This part closes the front of a 25 mm air cylinder, guides its rod and stops its piston. Measure from its inner end, where the piston's flat face strikes.

- Stainless rod, 11.97 mm, sliding 50 mm, with up to 28 N sideways.
- Rod seal: U-cup 12 x 16 x 2.5, open toward the pressure.
- O-ring 22 x 1.5 against the housing's 25.015 mm bore. The bore is widened up to 2.7 mm, where air enters through a 1.5 mm hole centred at 1 mm.
- Housing step: 30° ramp from the bore to a 26 mm seat, ending at 6.6 mm.
- Circlip: underside at 8.4 mm, 17.8 mm free inside its lugs. It must always spring in.
- Housing front face at 11.5 mm; with the part seated, nothing may stand beyond it.
- Blow 0.09 J; 736 N outward at proof pressure.
- Air must still reach the piston when it rests here.
- 20,000 a year.

The guide and both seals must share one axis, so the piece is turned from 6061-T6 bar with the guide and both grooves in one chucking. Hard anodising gives the rod a surface to slide on. The guide is cut to 12.04 mm and closes to 12.015 mm.

A 15 mm nose passes inside the circlip's lugs and ends 0.2 mm below the front face when the collar is seated. It makes the guide 6.7 mm long, for 28 / (12 x 6.7) = 0.35 MPa; without the nose under 4 mm would be left.

The piston meets a 19 mm pad, 0.5 mm high, so air gets in around it. Behind the pad the collar is turned down to 24 mm beside the air hole. A 12.8 mm throat lets pressure into the U-cup.

The O-ring groove, 22.6 mm across, starts at 2.8 mm, clear of the widened bore, and squeezes the cord by a fifth. A cone rests on the housing's step, and the flange ends 0.15 mm short of the circlip.

The model, in CadQuery:

```python
"""Collar."""

import math
import cadquery as cq

BORE = 25
STROKE = 50
ROD_NOMINAL = 12
LEAD_ANGLE = 30  # to the axis, on every ramp that a seal passes
LEAD_SLOPE = math.tan(math.radians(LEAD_ANGLE))
EDGE_BREAK = 0.2
CHAMFER = 0.3
HARD_COAT = 0.025  # anodised on body and collar; half of it grows outward, so a bore closes by this much
COAT_ROOM = HARD_COAT + 0.015  # a fitting bore is cut so much over, and ends in the middle of H8
BODY_L = 22.5 + STROKE
BORE_D = BORE + COAT_ROOM  # honed; 25 H8 once anodised
SEAT = 26
SEAT_D = SEAT + COAT_ROOM
LIP = 1.8
RING_GROOVE_W = 1.3
RING_Z = BODY_L - LIP - RING_GROOVE_W
SEAT_L = 1.8  # below the groove
SEAT_Z = RING_Z - SEAT_L
STEP_L = (SEAT_D - BORE_D) / 2 / LEAD_SLOPE
FLOOR_Z = 3.5
PAD_H = 0.5  # only a raised pad meets at each stop
PISTON_L = 7.5
COLLAR_Z = FLOOR_Z + PISTON_L + STROKE
COLLAR_PLAY = 0.08  # under the nominal bore and seat; 0.07 of play once both pieces are anodised
COLLAR_D = BORE - COLLAR_PLAY
FLANGE_D = SEAT - COLLAR_PLAY
GUIDE_D = ROD_NOMINAL + COAT_ROOM  # 12 H8 once anodised
COLLAR_FLOAT = 0.15  # lets the ring spring in at any tolerance; air lifts the collar to the ring, for a stroke of 50 +1/0
FLANGE_TOP = RING_Z - COLLAR_FLOAT - COLLAR_Z
CONE_TOP = SEAT_Z - COLLAR_Z - (SEAT_D - FLANGE_D) / 2 / LEAD_SLOPE  # its cone lies on the body's step
NOSE_D = 15
NOSE_R = 0.5  # at its root
NOSE_SUNK = 0.2  # below the body's front face
COLLAR_L = BODY_L - NOSE_SUNK - COLLAR_Z
COLLAR_PAD_D = 19  # takes the piston's blow outside the rod seal's groove
RELIEF_D = 24  # turned down under the port drilling
RELIEF_L = 1
RELIEF_END = RELIEF_L + (COLLAR_D - RELIEF_D) / 2 / LEAD_SLOPE
GASKET_GROOVE_Z = 2.8
GASKET_GROOVE_W = 2
GASKET_GROOVE_D = 22.6  # squeezes the cord by a fifth
ROD_GROOVE_Z = 1.5
ROD_GROOVE_W = 2.8
ROD_GROOVE_D = 16
THROAT_D = 12.8  # lets the air into the rod seal's U


def make_groove(inner_d, outer_d, z, width):
    """Half section of a square groove, to be revolved about z."""
    return (
        cq.Workplane("XZ")
        .moveTo(inner_d / 2, z)
        .rect((outer_d - inner_d) / 2, width, centered=False)
    )


gasket_groove = make_groove(GASKET_GROOVE_D, BORE, GASKET_GROOVE_Z, GASKET_GROOVE_W)
seal_groove = make_groove(ROD_NOMINAL, ROD_GROOVE_D, ROD_GROOVE_Z, ROD_GROOVE_W)

# Stop pad, relief, spigot, seat cone, flange and nose
collar = (
    cq.Workplane("XZ")
    .moveTo(THROAT_D / 2 + CHAMFER, 0)
    .lineTo(COLLAR_PAD_D / 2, 0)
    .lineTo(COLLAR_PAD_D / 2 + PAD_H, PAD_H)
    .lineTo(RELIEF_D / 2, PAD_H)
    .lineTo(RELIEF_D / 2, RELIEF_L)
    .lineTo(COLLAR_D / 2, RELIEF_END)
    .lineTo(COLLAR_D / 2, CONE_TOP - STEP_L)
    .lineTo(FLANGE_D / 2, CONE_TOP)
    .lineTo(FLANGE_D / 2, FLANGE_TOP - EDGE_BREAK)
    .lineTo(FLANGE_D / 2 - EDGE_BREAK, FLANGE_TOP)
    .lineTo(NOSE_D / 2 + NOSE_R, FLANGE_TOP)
    .tangentArcPoint((NOSE_D / 2, FLANGE_TOP + NOSE_R), relative=False)
    .lineTo(NOSE_D / 2, COLLAR_L - CHAMFER)
    .lineTo(NOSE_D / 2 - CHAMFER, COLLAR_L)
    .lineTo(GUIDE_D / 2 + CHAMFER, COLLAR_L)
    .lineTo(GUIDE_D / 2, COLLAR_L - CHAMFER)
    .lineTo(GUIDE_D / 2, ROD_GROOVE_Z)
    .lineTo(THROAT_D / 2, ROD_GROOVE_Z)
    .lineTo(THROAT_D / 2, CHAMFER)
    .close()
    .revolve(360, (0, 0), (0, 1))
    .cut(gasket_groove.revolve(360, (0, 0), (0, 1)))
    .cut(seal_groove.revolve(360, (0, 0), (0, 1)))
)

result = collar
```
